Near the front of the loader's cross slide there is a 50 mm round hole in its side wall, through which a fitter guides cables. Close it. Four M5 threads surround the hole on the same centre, 62 mm apart along the slide and 66 mm apart in height, in a wall 7.94 mm thick.

From the centre, the slide's top edge is 79 mm up, a rail's seat begins 83 mm down, and the front end is 81 mm away. A fixed bracket passes 54 mm from the wall, so stay well inside that. Coolant mist and swarf must not settle on the cables within. It comes off only when a cable is changed. One per slide, and forty slides a year.

Because it is opened so seldom, a flat sheet with four screws will do. I make it 80 mm along the slide and 84 mm high, which puts 9 mm between each screw's centre and the edge. It laps the round hole by at least 15 mm, so it still covers it fully if it goes on a little crooked.

At 1.9 mm the mild steel sheet lies flat under its screws. Sheet and M5 button heads together stand out less than 5 mm, far inside the 54 mm to the bracket.

The screw pattern isn't square: turned by 90°, the cover would not fit, so the longer side goes upright. The laser cuts outline and 5.5 mm holes in one pass. Corners have a 4 mm radius, and the edges are broken by 0.2 mm so that they hold paint and don't cut the fitter's fingers when the cover is taken off.

CAD program (CadQuery, mm):

```python
"""Ram window cover."""

import cadquery as cq

T2 = 1.9
RAM_WINDOW = (80, 84)
THREAD = {4: (0.7, 4.5, 7, 3, 8), 5: (0.8, 5.5, 8.5, 4, 10), 6: (1, 6.6, 10, 5, 11), 8: (1.25, 9, 13, 6, 15), 10: (1.5, 11, 16, 8, 18), 12: (1.75, 13.5, 18, 10, 20),
          16: (2, 17.5, 24, 14, 26), 20: (2.5, 22, 30, 17, 33), 24: (3, 26, 36, 19, 40)}
EDGE_BREAK = 0.2

result = (
    cq.Workplane("XY")
    .box(*RAM_WINDOW, T2, centered=(True, True, False))
    .edges("|Z")
    .fillet(4)
    .faces("|Z")
    .edges()
    .chamfer(EDGE_BREAK)
    .faces(">Z")
    .workplane(origin=(0, 0, 0))
    .rarray(RAM_WINDOW[0] - 18, RAM_WINDOW[1] - 18, 2, 2)
    .hole(THREAD[5][1])
)
```
